This part closes the body of a six-legged walking robot from below. It steadies the lower end of six upright hip axes and lets the battery out downward. Positions are in mm from the body's middle, nose toward -x.
- Flanged ball bearings at (±100, ±40), (0, ±57) and, for a later sensor head, (-150, 0): 10 mm outside diameter, 4 mm wide, with an 11.6 x 0.8 flange. They mustn't drop out or turn in their seats.
- Each hip bearing takes up to 30 N sideways.
- M3 posts at (±124, 0), (-55, ±48.5), (65.5, ±46.5).
- The battery, 115 x 23 and 25.4 wide over its strap, passes through the middle, long side along x. Its carrier is screwed on from below at (±66.5, 0) with M4 screws that are undone often; steel bushes with a 7 mm shank give the thread.
- Raised and lowered legs pass close outside the hips.
- Handled by pupils, indoors. We need 150 a year.

The bearings set the accuracy here and nearly everything else is clearance, so I laser-cut 2 mm aluminium sheet and then ream all seven seats in one jig. At 9.99 mm they hold a 10 mm ring with a light press. A 0.3 mm countersink on the upper face leads the ring in from inside the body, where its flange then stops it and keeps it captive.

The hatch is 120 x 30 mm, which leaves 2.5 mm at each end of the pack and 2.3 mm beside the strap. Such a hole weakens the middle, so the spine is 54 mm wide and keeps a 12 mm strip on each side of the hatch. The 7 mm bush holes lie 3 mm beyond its ends.

Lobes of 15 mm radius surround the bearings, and the edge is hollow between them to leave room for the legs. Six windows take out mass. Outline, windows and hatch are chamfered 0.3 mm on both faces for the hands; anodising finishes the part. The seven bearing seats are plugged for it: a 10 µm film would narrow them by about 0.01 mm, to 9.98 mm, and double the press on the rings.

The model, in CadQuery:

```python
"""Lower plate."""

import math
import cadquery as cq

SHEET = 2  # thickness
CORNER_X, CORNER_Y, MIDDLE_Y = 100, 40, 57
LEGS = {
    "left front": (-CORNER_X, -CORNER_Y, 225, -2.5, 58.5),
    "left middle": (0, -MIDDLE_Y, 270, -2.5, 57),
    "left rear": (CORNER_X, -CORNER_Y, 315, 2, 59),
    "right front": (-CORNER_X, CORNER_Y, 135, -6, 61),
    "right middle": (0, MIDDLE_Y, 90, 6.5, 66),
    "right rear": (CORNER_X, CORNER_Y, 45, 1, 58),
}
M3_HOLE = 3.2
BEARING_SEAT = 9.99  # a light press; the flange lies inside, so the bearing is captive
LEAD_IN = 0.3
LOBE_R, NOSE_X = 15, -150
PIVOTS = [leg[:2] for leg in LEGS.values()] + [(NOSE_X, 0)]  # the nose is ready for a pan servo
BODY_EDGE = [(NOSE_X, 0, LOBE_R), (-154, 51.5, -36), (-CORNER_X, CORNER_Y, LOBE_R), (-81, 70, -20), (-29, 75, -18.5), (0, MIDDLE_Y, LOBE_R),
             (29, 75, -18.5), (81, 69.5, -20), (CORNER_X, CORNER_Y, LOBE_R), (142, 33, -26), (109, 0, 20)]
END_WINDOW = [(73, 12, 4), (88, 28, 2), (100, 24, 14), (107.5, 27, 1.5), (110, 17, 20), (121, 0, 12)]  # corners and their radii
RIB_HALF = 5
LOWER_SPINE = 27
EDGE_BREAK = 0.3  # round the outline, the windows and the hatch, on both faces, where hands meet them
POSTS = [(-124, 0), (124, 0), (-55, -48.5), (-55, 48.5), (65.5, -46.5), (65.5, 46.5)]
HATCH = (120, 30)
BATTERY_SCREW_X = 66.5
BUSH_HOLE = 7


def belt(circles):
    """A closed wire that runs clockwise round the circles, straight from one to the next."""
    ends = []
    for (x0, y0, r0), (x1, y1, r1) in zip(circles, circles[1:] + circles[:1]):
        angle = math.atan2(y1 - y0, x1 - x0) + math.acos((r0 - r1) / math.hypot(x1 - x0, y1 - y0))
        ux, uy = math.cos(angle), math.sin(angle)
        ends.append(((x0 + ux * r0, y0 + uy * r0), (x1 + ux * r1, y1 + uy * r1)))
    outline = cq.Workplane("XY").moveTo(*ends[0][0])
    for (_, b), (c, _) in zip(ends, ends[1:] + ends[:1]):
        outline = outline.lineTo(*b).tangentArcPoint(c, relative=False)
    return outline.close()


def window(corners):
    """A sketch through the corners (x, y, radius), each rounded."""
    sketch = cq.Sketch().polygon([corner[:2] for corner in corners + corners[:1]])
    for x, y, radius in corners:
        sketch = sketch.vertices(cq.selectors.NearestToPointSelector((x, y, 0))).fillet(radius).reset()
    return sketch


def body(spine):
    """The plate's frame: lobes for hips and nose, and six windows."""
    rail = [(RIB_HALF, spine, 3), (RIB_HALF, 42, 6), (13, 49.6, 3)]
    front = [(-x, y, r) for x, y, r in rail + [(78, 40.5, 6), (86, 34, 3), (52 + spine, spine, 4)]]
    rear = rail + [(62, 42.7, 4), (62, spine, 4)]
    end = END_WINDOW + [(x, -y, r) for x, y, r in END_WINDOW[-2::-1]]
    frame = belt(BODY_EDGE + [(x, -y, r) for x, y, r in BODY_EDGE[-2:0:-1]]).extrude(SHEET)
    for way in (1, -1):
        for corners in (
            [(way * x, y, r) for x, y, r in end],
            [(x, way * y, r) for x, y, r in front],
            [(x, way * y, r) for x, y, r in rear],
        ):
            frame = frame.cut(cq.Workplane("XY").placeSketch(window(corners)).extrude(SHEET))
    return frame


# the battery passes through
hatch = cq.Workplane("XY").rect(*HATCH).extrude(SHEET).edges("|Z").fillet(3)

result = (
    body(LOWER_SPINE)
    .cut(hatch)
    .faces("|Z")
    .edges()
    .chamfer(EDGE_BREAK)
    # the holes for screws, bushes and bearings keep clear of the edge break
    .faces(">Z")
    .workplane(origin=(0, 0, SHEET))
    .pushPoints(POSTS)
    .hole(M3_HOLE)
    .pushPoints([(-BATTERY_SCREW_X, 0), (BATTERY_SCREW_X, 0)])
    .hole(BUSH_HOLE)
    .pushPoints(PIVOTS)
    .cskHole(BEARING_SEAT, BEARING_SEAT + 2 * LEAD_IN, 90)
)
```
